- What it is for: one hand holds a 250 g viewer by this piece, which hangs from a hinge and folds up along the viewer's rail.
- Datum: its upper end, 10.3 mm below the hinge pivot.
- Rail: flat underside, 15.5 mm from the pivot and running 200 mm beyond it. The piece should fold about 95 degrees from upright and stop against the rail.
- Metal cap over the upper end: 11.2 mm bore, 6.6 mm deep inside, pressed on.
- Hinge steel, 2 mm thick: a tang 7.5 mm wide enters the first 6 mm, then a tail 4.2 mm wide and 22 mm long. Both are driven in.
- A 2 mm pin crosses the tang 3.3 mm from the end, square to its faces.
- Dry rooms, bare hands.
- 30,000 a year.

Beech turns cleanly and is tough enough to take a driven tang. It is turned with the grain along the axis, then bored, slit, cross-drilled and varnished.

At 95 mm long it fills an adult palm. A waist of about 17 mm takes the first finger, and the swelling below it is 21.4 mm across. The swelling is also the stop. It lies about 53 mm from the pivot, so at 95 degrees it reaches 53 x sin 5° + 10.7 = 15.3 mm up, practically at the rail.

The neck is 11.28 mm, 0.08 over the cap's bore, and ends at a shoulder that stops the cap. A slit 1.9 mm wide takes the 2 mm tang, which wedges the halves out against the cap. The 4.4 mm bore is 30 mm deep, 2 mm more than the tail reaches. The tail's corners grip in it, and 3.4 mm of wood remains round it in the neck.

CAD program (CadQuery, mm):

```python
"""Handle, upside down: the neck's end, uppermost in use, lies on z = 0, and z runs down the handle."""

import cadquery as cq

LEAF_T = 2
LEAF_R = 0.5
FERRULE_D = 12
FERRULE_L = 7
FERRULE_T = 0.4
HANDLE_L, NECK_L, NECK_R = 95, FERRULE_L - FERRULE_T, FERRULE_D / 2 - FERRULE_T + 0.04
COLLAR = [(NECK_R - 1, 0, 0), (NECK_R, 1, 0), (NECK_R, NECK_L, 0), (7.2, NECK_L, 0), (10.2, 9.2, 3), (10.2, 12.3, 1)]
SWELL = [(8.7, 13.3, 1), (8.1, 19.5, 30), (11.4, 43.5, 55), (7.3, 66, 100), (2.3, HANDLE_L - 0.7, 1.2), (0, HANDLE_L, 0)]
TANG_L = 6
SLIT_W, SLIT_L, BORE_D, BORE_L = LEAF_T - 0.1, TANG_L + LEAF_R, 4.4, 30
STUD_D = 2
STUD_Z = 3.3


def rounded(corners):
    """A face with a radius of its own at each corner."""
    points = [c[:2] for c in corners]
    outline = cq.Sketch().polygon(points + points[:1])
    for x, y, radius in corners:
        if radius:
            outline = outline.reset().vertices(cq.selectors.NearestToPointSelector((x, y, 0))).fillet(radius)
    return outline.reset()


def turned(corners):
    return cq.Workplane("XZ").placeSketch(rounded(corners)).revolve(360, (0, 0, 0), (0, 1, 0))


bore = cq.Workplane("XY").circle(BORE_D / 2).extrude(BORE_L)
slit = cq.Workplane("XY").box(FERRULE_D, SLIT_W, 2 * SLIT_L)
stud_hole = cq.Workplane("XZ", origin=(0, 0, STUD_Z)).circle(STUD_D / 2).extrude(FERRULE_D, both=True)

result = turned([(0, 0, 0), *COLLAR, *SWELL]).cut(bore).cut(slit).cut(stud_hole)
```
